Beside the body of a walking toy, the forked end of a leg slides to and fro on a fixed pin. The fork can sway toward the body, and this piece gives it a smooth face to lean on. From the body's outer face, the fork's near side runs 3.4 to 3.9 mm out; its two prongs are 3.9 mm wide each and span 18.6 mm, with the pin between them. The pin is a cross of two strips 2.5 mm thick. It measures 11 mm across for the first 2.5 mm from the body, then narrows to 10.2 mm. The piece has to stay put on the pin without glue, after a child's push, and touch the fork only when it sways. 40,000 are made a year.

The pin's full width lasts for 2.5 mm, so a single layer of 2.5 mm plywood seats on it exactly. That leaves the fork at least 0.9 mm, so it touches only when it sways.

I make it a disc of 19 mm, just over the fork's 18.6 mm span. Both prongs then find wood behind them wherever the fork stands in its stroke, and a round edge has no corner to catch on.

The hole is a cross of two slots, each 10.8 by 2.5 mm. It slips over the 10.2 mm part of the pin and tightens on the last 2.5 mm, where it grips by 0.2 mm on each strip. The cross also keeps the disc from turning with the fork. About 4 mm of wood remains between the slots' ends and the rim. The laser cuts hole and rim together, and either face may go inward.

CAD program (FreeCAD, mm):

```python
"""Shoulder spacer: origin on the pin's axis, midway through the sheet; z points away from the body, whose outer face is at z = -T / 2."""

import FreeCAD as App
import Part
from FreeCAD import Vector

T = 2.5  # basswood plywood; the slots follow it, so it is set to each batch's measured thickness
GRIP = 0.2  # every slot is this much shorter than its tab: twice the laser's scatter
PIN_W = 11
SPACER_D = 19


def slot(length, width=T):
    """The hole, along x, that grips a tab as wide as length."""
    size = length - GRIP
    return Part.makeBox(size, width, T, Vector(-size / 2, -width / 2, -T / 2))


def cross_hole(width):
    upright = slot(width).rotated(Vector(0, 0, 0), Vector(0, 0, 1), 90)
    return slot(width).fuse(upright).removeSplitter()


spacer = Part.makeCylinder(SPACER_D / 2, T, Vector(0, 0, -T / 2))
spacer = spacer.cut(cross_hole(PIN_W))

result = spacer
Part.show(result)
```
